Rollers that press a toothed belt round a drive pulley, six in each robot and 720 a year.

1. The belt is 32 mm wide with steel cords, and its smooth back runs on the roller. Bent backward, it needs at least 60 mm diameter.
2. Each roller turns on a fixed 12 mm pin, with a 2 mm washer on one side. The tightest pair runs in a slot 38 mm wide.
3. The belt wraps it by up to 130 degrees. The drive pulls with up to 900 N, on top of the belt's preload.
4. Belt speed is up to 2 m/s, three shifts a day, in dust, with no greasing.

The belt is clamped at both ends, and needs a preload of about the drive's 900 N to keep its slack side taut. Its tight side then carries up to 1.8 kN, which with 130 degrees of wrap puts about 3.3 kN on the roller. At 2 m/s it turns at some 640 rpm. Two sealed 6001 bearings fit the 12 mm pin, share that load and need no grease: each takes 1.6 kN at the peak, against a static rating of about 2.4 kN.

The diameter is the belt's minimum, 60 mm. A width of 34 mm carries the full belt and, with the washer, leaves 2 mm free in the slot. Each end has a seat of 27.98 mm, 8 mm deep, so the bearing's outer ring is a press fit and ends flush. Between the seats the bore is 25 mm: the 1.5 mm shoulder stops the outer ring but stays clear of the seal.

Free-cutting steel suits a plain turned part in this number. The second seat is bored with the roller held in soft jaws on its finished rim, to keep both seats in line. Edges are chamfered by 0.5 mm, and the steel is blackened.

The part in OpenSCAD (millimetres):

```openscad
// Idler.

$fn = 180;

LEAD_IN = 0.5;
IDLER_D = 60;
IDLER_W = 34;
IDLER_BORE = 25;
BEARING_W = 8;
BEARING_SEAT = 27.98;

end = IDLER_W / 2;
seat = BEARING_SEAT / 2;
rim = IDLER_D / 2;

// Radius and z from the middle of the bore, over one bearing seat, to the rim.
idler_half = [
    [IDLER_BORE / 2, end - BEARING_W],
    [seat, end - BEARING_W],
    [seat, end - LEAD_IN],
    [seat + LEAD_IN, end],
    [rim - LEAD_IN, end],
    [rim, end - LEAD_IN]
];

// Revolves (radius, z) corners about z.
module turned(profile) {
    rotate_extrude()
        polygon(profile);
}

turned(concat(
    idler_half,
    [for (i = [len(idler_half) - 1 : -1 : 0]) [idler_half[i][0], -idler_half[i][1]]]
));
```
